One shaft does two jobs under a servo's output gear: it is the gear's lower journal, and it turns the position sensor. Heights from its lower end, in mm.

The sensor's hollow rotor, z 0 to 2.6, takes a 1.5 shaft with a flat, 1.2 across. A ball bearing, 2 x 6 x 2.5, sits at z 3.3 to 5.8; its inner ring is 2.8 over and must carry the gear's weight and thrust. The moulded output gear begins at z 8.95 and can take the shaft up to z 12.6, in a socket made to suit, at most 3 across. The bearing sees up to 33 N sideways. The gear's angle and the sensor's must agree without adjustment. Travel is 90 degrees each way. 60,000 a year.

From the bearing's middle to the gear's mouth is 4.4 mm, so 33 N bends the shaft there with 145 N mm. At 2.5 mm diameter that is 95 MPa, easy for stainless steel 303, which also turns freely and doesn't rust in damp air.

The same 2.5 mm makes a shoulder at z 5.8 that stands on the inner ring and stays inside its 2.8 mm. Below it the journal is 2.0 mm, then a short cone leads to the 1.5 mm sensor end.

Each end has a flat: 1.2 mm across over 2.8 mm for the sensor, and 2.0 mm across over 3.2 mm for the gear. Both face the same way and are milled in one holding, so the angle between gear and sensor comes from the machine and not from the assembler. Both ends are chamfered 0.15 mm to enter their sockets.

The part in CadQuery (millimetres):

```python
"""Sensor shaft. From below: the potentiometer's end, the journal, and the shank, whose shoulder stands on the lower bearing."""

import cadquery as cq

LEAD_IN = 0.15
HEAD_H = 0.65
NOTCH_WALL = 0.45  # thickness of the servo case's floor over its screw heads
STAGES = [
    # module, pinion's teeth, wheel's teeth, pinion's shift in modules, backlash, face width
    (0.2, 9, 21, 0.3, 0.03, 0.6),
    (0.2, 9, 33, 0.3, 0.03, 0.8),
    (0.2, 10, 32, 0.25, 0.03, 1.4),
    (0.3, 8, 23, 0.3, 0.025, 2.3),
    (0.35, 8, 21, 0.2, 0.02, 4.15),
]
WHEEL_GAP = 0.15
THRUST_GAP = 0.05
FACES = [face for *_, face in STAGES]
MOTOR_L = 12
STEP_Z = HEAD_H + NOTCH_WALL
MOTOR_Z = STEP_Z + THRUST_GAP
DECK_Z = MOTOR_Z + MOTOR_L
SOCKET_FLOOR = 0.35
PIN_B_SEAT = 1.15
LONG_PIN_Z = DECK_Z + SOCKET_FLOOR
FIRST_Z = LONG_PIN_Z + PIN_B_SEAT + THRUST_GAP
SECOND_Z = FIRST_Z + FACES[0] + WHEEL_GAP + THRUST_GAP
FOURTH_Z = SECOND_Z + FACES[1] + WHEEL_GAP + THRUST_GAP
LOWER_BEARING = (2, 6, 2.5)
PLATFORM_Z = FOURTH_Z - WHEEL_GAP - THRUST_GAP
VESTIGE_H = 0.5
LOWER_BEARING_Z = PLATFORM_Z - VESTIGE_H - LOWER_BEARING[2]
POT_H = 2.6
POT_Z = 12.6
SENSOR_D, SENSOR_AF, SENSOR_FLAT_L, SENSOR_END_L = 1.5, 1.2, 2.8, 3.2
SHANK_D, SHANK_AF, SHANK_FLAT_L, SENSOR_L = 2.5, 2.0, 3.2, 12.6
SENSOR_Z = POT_Z - POT_H
JOURNAL_TOP = LOWER_BEARING_Z + LOWER_BEARING[2] - SENSOR_Z

end_r, journal_r, shank_r = SENSOR_D / 2, LOWER_BEARING[0] / 2, SHANK_D / 2
shaft = (
    cq.Workplane("XZ")
    .polyline([
        (0, 0), (end_r - LEAD_IN, 0), (end_r, LEAD_IN), (end_r, SENSOR_END_L - journal_r + end_r),
        (journal_r, SENSOR_END_L), (journal_r, JOURNAL_TOP), (shank_r, JOURNAL_TOP),
        (shank_r, SENSOR_L - LEAD_IN), (shank_r - LEAD_IN, SENSOR_L), (0, SENSOR_L),
    ])
    .close()
    .revolve(360, (0, 0), (0, 1))
)
# Both flats face the same way: they tie the sensor's angle to the gear's
for x, z, length in ((SENSOR_AF - end_r, 0, SENSOR_FLAT_L), (SHANK_AF - shank_r, SENSOR_L - SHANK_FLAT_L, SHANK_FLAT_L)):
    shaft = shaft.cut(
        cq.Workplane("XY", origin=(x, 0, z)).box(SHANK_D, SHANK_D, length, centered=(False, True, False))
    )

result = shaft
```
